- Job: the front hood above an oven door. It encloses insulation and joins the columns to the top cover.
- Datum: left face x = 0, columns' front y = 0, counter z = 0; oven 650 wide (mm).
- Columns end at z = 350, at x = 0 to 58 and 534 to 650.
- The top cover's underside is at z = 431 and its front edge at y = 35. It needs a lap to rest on.
- Roof rails, 12 wide, start at y = 35.5 along both side faces, directly under the cover.
- The door's top edge swings up to z = 347.
- The chamber's front sheet at y = 50 is hot and must not be touched.
- The handle's rear side is at y = -60. Fingers need 35 in front of the hood.
- Steam, spills, daily wiping. 2,000 a year.

This is a visible, wiped surface, so I want one sheet with folded front edges: 0.8 mm 430 stainless, laser-cut and press-braked.

The front stands at y = -20, which leaves 40 mm to the handle. The top runs back to y = 49 and gives the cover a 14 mm lap. Its rear corners are notched 14 x 14 for the roof rails. The underside rests on the columns at z = 350, 3 mm above the door's swing, and ends at y = 48. The 2 mm gap keeps it from drawing heat out of the chamber's front sheet.

Folded ends close the box at both sides. They stop 0.2 mm short of the top sheet and about 0.8 mm from the bottom one, gaps narrow enough to weld shut against steam.

The model, in CadQuery:

```python
"""Fascia."""

import cadquery as cq

SKIN = 0.8
SKIN_BEND = 2 * SKIN
LAP, CORNER_GAP = 14, 0.2
WIDTH = 650
TOP = 431
LINTEL = 350
OVERHANG = 20
SIDE_FRONT = 35
DOOR_T = 44
SEAL_GAP = 6
FRAME_Y = DOOR_T + SEAL_GAP


def block(xs, ys, zs):
    """A box between two values on each axis."""
    return (
        cq.Workplane("XY", origin=(xs[0], ys[0], zs[0]))
        .box(xs[1] - xs[0], ys[1] - ys[0], zs[1] - zs[0], centered=False)
    )


def folded(plane, length, front, low, high, low_end, high_end):
    """A folded strip: a front between two levels, with a leg back from each to its end."""
    return (
        cq.Workplane(plane)
        .moveTo(high_end, high)
        .lineTo(front + SKIN_BEND, high)
        .tangentArcPoint((-SKIN_BEND, -SKIN_BEND))
        .lineTo(front, low + SKIN_BEND)
        .tangentArcPoint((SKIN_BEND, -SKIN_BEND))
        .lineTo(low_end, low)
        .lineTo(low_end, low + SKIN)
        .lineTo(front + SKIN_BEND, low + SKIN)
        .tangentArcPoint((-SKIN, SKIN))
        .lineTo(front + SKIN, high - SKIN_BEND)
        .tangentArcPoint((SKIN, SKIN))
        .lineTo(high_end, high - SKIN)
        .close()
        .extrude(length)
    )


face, inset, soffit = -OVERHANG, SKIN + CORNER_GAP, FRAME_Y - 2  # the underside stops short of the hot frame

across = cq.Plane(origin=(SKIN_BEND, 0, 0), xDir=(0, 1, 0), normal=(1, 0, 0))
upright = cq.Plane(origin=(WIDTH, 0, LINTEL + SKIN_BEND), xDir=(0, 1, 0), normal=(0, 0, 1))

fascia = folded(across, WIDTH - 2 * SKIN_BEND, face, LINTEL, TOP, soffit, SIDE_FRONT + LAP)
fascia = fascia.union(folded(upright, TOP - LINTEL - 2 * SKIN_BEND, face, 0, WIDTH, SIDE_FRONT, SIDE_FRONT))
for x in (0, WIDTH - SKIN):  # the ends close the corners
    fascia = fascia.union(block((x, x + SKIN), (face + SKIN_BEND, SIDE_FRONT), (LINTEL + inset, TOP - inset)))
fascia = fascia.union(block((0, WIDTH), (face + SKIN_BEND, SIDE_FRONT), (TOP - SKIN, TOP)))  # the top covers the ends
for x in (0, WIDTH - LAP):  # room for the upper rails
    fascia = fascia.cut(block((x, x + LAP), (SIDE_FRONT, SIDE_FRONT + LAP), (TOP - SKIN, TOP)))

result = fascia
```
